- Holds 15 L of disinfectant on a robot's left side; lifted out full, by one hand, and refilled at a tap.
- Datum: middle of the tank's floor; x runs back, y toward the robot.
- Stands on a floor without holes, which ends 97 mm back and is cut away at the rear outer corner; about a quarter of the tank's floor hangs free. Cradle walls leave ±147 mm in x, 86 mm outward and 85 mm inward. Nothing may rise above 460 mm.
- A cross bar's square end stands at the front inner corner: it reaches back to x = -142 and outward to y = 62, from 237 to 257 mm up.
- Suction coupling: on the inner wall, 42 mm forward, 262 mm up; its weld-on boss needs a 19 mm hole.
- Level sensor: face at y = 85, 63 mm back, 37 mm up; senses liquid through the wall up to 4 mm away.
- Closure: bought 36 mm vented screw cap, pitch 5 mm.
- Sun, chlorine-based liquids.
- 150 a year, plus 150 for the right side with the coupling on the opposite wall.

A hollow can with a hollow handle, 300 a year counting both sides, suits rotational moulding in HDPE: the mould is cheap and the plastic shrugs off disinfectant. Sun embrittles plain HDPE, so the powder must be a UV-stabilised grade. One mould serves both sides, because the outlet and the neck's 24 mm opening are drilled afterwards.

The body is 290 × 168 × 350 mm, which slips into the cradle with 1 to 2 mm to spare while empty. Full, its broad sides belly out some 3 mm each and rub on the way in, but they give way to a light push. Less its walls and rounded edges it holds about 15 L. Large radii, 42 mm at the corners and 40 at the shoulder, let the powder coat evenly. The corner's radius also clears the cross bar's end, by 1.8 mm as drawn. Pushed fully forward and inward, the tank touches it, so the bar's sawn edge must be rounded.

The wall is 3 mm. With 1 mm of air before the sensor, that uses the whole range of a 4 mm one. But the tank can stand 2 mm further out, and then the liquid is 6 mm away and would go unseen. So the cradle's designer is asked for a flush M18 sensor with a range of 8 mm, in an 18 mm hole at the same place. It must be a short one, since the hull stands 83 mm behind its face and the lead needs room to bend. That leaves 2 mm for a wall that comes out thicker, so thickness there must be checked.

The handle runs lengthwise over the top, 36 mm wide, to 437 mm, which is 23 mm below the limit. With 16 kg to lift, a gloved hand needs about 50 mm under it and has 51 to 54; only at the very front does the filler's mound take up to 10 of them. A grip 30 mm lower would leave some 20 mm, where bare fingers jam and gloves don't fit. The front leg turns upright at x = -60, 24 mm behind the cap's top edge, which leaves the hand 110 mm of length; sloped on, it would leave some 80, too little for gloves. The neck leans 22° forward, since an upright cap would all but touch the handle and leave no room for fingers.

The model, in CadQuery:

```python
"""Left tank."""

import math
import cadquery as cq

TANK = (290, 168, 350)
TANK_WALL = 3
TANK_CORNER, TANK_SHOULDER, TANK_HEEL, HANDLE_W = 42, 40, 22, 36
HANDLE = [(-84, 330), (-84, 372), (-60, 393), (-60, 440), (96, 421), (136, 330)]
HANDLE_EYE = [(-36, 310), (-36, 404), (74, 401), (70, 310)]  # a gloved hand's room: 110 long, and 51 or more above the can
NECK_AT, NECK_LEAN, NECK_D, NECK_L, NECK_BORE = (-97, 377), 22, 36, 16, 24
NECK_PITCH, NECK_THREAD_Z, NECK_BEAD = 5, 8.5, 1.3
OUTLET = (-42, 262)
OUTLET_D = 19


def bar(points, width, r, above=0, grow=0):
    """A bar along y from an (x, z) polygon, its corners higher than above rounded, then grown all round."""
    wire = cq.Wire.makePolygon([cq.Vector(x, width / 2, z) for x, z in points], close=True)
    wire = wire.fillet2D(r, [v for v in wire.Vertices() if v.Z > above])
    if grow:
        wire = wire.offset2D(grow)[0]
    return cq.Workplane("XZ").add(wire).toPending().extrude(width)


NECK = cq.Plane(
    origin=(NECK_AT[0], 0, NECK_AT[1]),
    xDir=(0, 1, 0),
    normal=(-math.sin(math.radians(NECK_LEAN)), 0, math.cos(math.radians(NECK_LEAN))),
)


def neck_thread(r):
    """One turn of the neck's round thread."""
    path = cq.Wire.makeHelix(NECK_PITCH, NECK_PITCH, NECK_D / 2, center=cq.Vector(0, 0, NECK_THREAD_Z))
    return cq.Workplane("XZ", origin=(NECK_D / 2, 0, NECK_THREAD_Z)).circle(r).sweep(path, isFrenet=True)


def tank_form(wall):
    """The can with its hollow handle, filler mound and neck, less wall all round."""
    length, width, height = TANK
    handle = (
        bar(HANDLE, HANDLE_W - 2 * wall, 20, above=height, grow=-wall)
        .cut(bar(HANDLE_EYE, HANDLE_W, 9, grow=wall))
        .faces("|Y")
        .edges()
        .filter(lambda e: e.Center().z > HANDLE[0][1] + 8)
        .fillet(8 - wall)
    )
    mound = (
        cq.Workplane("XZ")
        .polyline([
            (0, -62),
            (69 - 1.2 * wall, -62),
            (NECK_D / 2 - wall, 2 - 0.33 * wall),
            (NECK_D / 2 - wall, NECK_L - wall),
            (0, NECK_L - wall),
        ])
        .close()
        .revolve(360, (0, 0, 0), (0, 1, 0))
        .edges("%CIRCLE")
        .edges(">>Z[1]")
        .fillet(2.5 + wall)
        .edges(">Z")
        .fillet(1 + wall / 2)
    )
    if not wall:
        mound = mound.union(neck_thread(NECK_BEAD))
    can = (
        cq.Workplane("XY", origin=(0, 0, wall))
        .rect(length - 2 * wall, width - 2 * wall)
        .extrude(height - 2 * wall)
        .edges("|Z")
        .fillet(TANK_CORNER - wall)
        .edges(">Z")
        .fillet(TANK_SHOULDER - wall)
        .edges("<Z")
        .fillet(TANK_HEEL - wall)
    )
    # the foot of the handle's front leg, where it meets the can
    foot = cq.selectors.BoxSelector((60, -20, HANDLE[0][1]), (140, 20, height + 1))
    can = can.union(handle).edges(foot).fillet(3 + wall)
    return can.union(cq.Workplane(obj=mound.val().moved(cq.Location(NECK))))


neck_bore = cq.Workplane(NECK).workplane(offset=NECK_L).circle(NECK_BORE / 2).extrude(-2 * TANK_WALL)
outlet = cq.Workplane("XZ", origin=(0, TANK[1] / 2, 0)).moveTo(*OUTLET).circle(OUTLET_D / 2).extrude(TANK_WALL)

result = tank_form(0).cut(tank_form(TANK_WALL)).cut(neck_bore).cut(outlet)
```
